This piece closes the underside of the rear equipment box on a tracked snow blower, 200 a year, and helps a cross tube to resist the lift actuator, which pushes it rearward at mid-width with up to 6 kN. Taking x forward from the rear axle and y from the centre line, the hull's 3 mm side plates have their inner faces at y = ±257 and can be slotted wherever suits; the rear wall stands on the piece with its outer face at x = -145, and the 40 mm square tube, with 6 mm outside corners, has its rear face at x = 44 and its underside level with the piece's. A 16 mm tube loop also runs under it at y = ±248, from x = -90 rearward. All these are welded to it, and snow melts inside the box.

The piece is flat, so I laser cut it from 3 mm S235, the same sheet as the sides it is welded to. Two 20 mm tabs on each side, at x = -114 and 6, reach through the side plates to their outer faces and locate the box before welding.

The front edge runs to x = 44.75, past the tube's flat face and in under its rounded corner. At 3 mm above the underside that corner's surface lies at 44.8, so the plate's upper edge all but touches it and the space below is a natural weld groove. The actuator's thrust then goes into the plate edgewise, where it is stiff, and the tube doesn't carry it alone in bending.

Two 10 mm drains, 25 mm from the rear edge at y = ±200, let the melt water out.

The part in FreeCAD (millimetres):

```python
"""Floor."""

import FreeCAD as App
import Part
from FreeCAD import Vector

HULL_T, HULL_Y = 3, 260
INSIDE_Y = HULL_Y - HULL_T
HULL_REAR = -145
BOX_FRONT = 44
TABS_X = (-114, 6)
TAB_L = 20
SIDES = (-1, 1)  # right, left


def holes(places, diameter):
    return [Part.makeCylinder(diameter / 2, HULL_T, Vector(x, y, 0)) for x, y in places]


def box_tray(rear, front):
    """The floor's outline: its tabs stand in the slots of the sides."""
    side = [(rear, INSIDE_Y)]
    for x in TABS_X:
        start, end = x - TAB_L / 2, x + TAB_L / 2
        side += [(start, INSIDE_Y), (start, HULL_Y), (end, HULL_Y), (end, INSIDE_Y)]
    side.append((front, INSIDE_Y))
    points = [Vector(x, -y, 0) for x, y in side] + [Vector(x, y, 0) for x, y in reversed(side)]
    return Part.Face(Part.makePolygon(points + points[:1]))


tray = box_tray(HULL_REAR, BOX_FRONT + 0.75)  # up to the round corner of the cross tube, whose thrust it shares
floor = tray.extrude(Vector(0, 0, HULL_T))
floor = floor.cut(holes([(HULL_REAR + 25, s * 200) for s in SIDES], 10))  # drains

result = floor
Part.show(result)
```
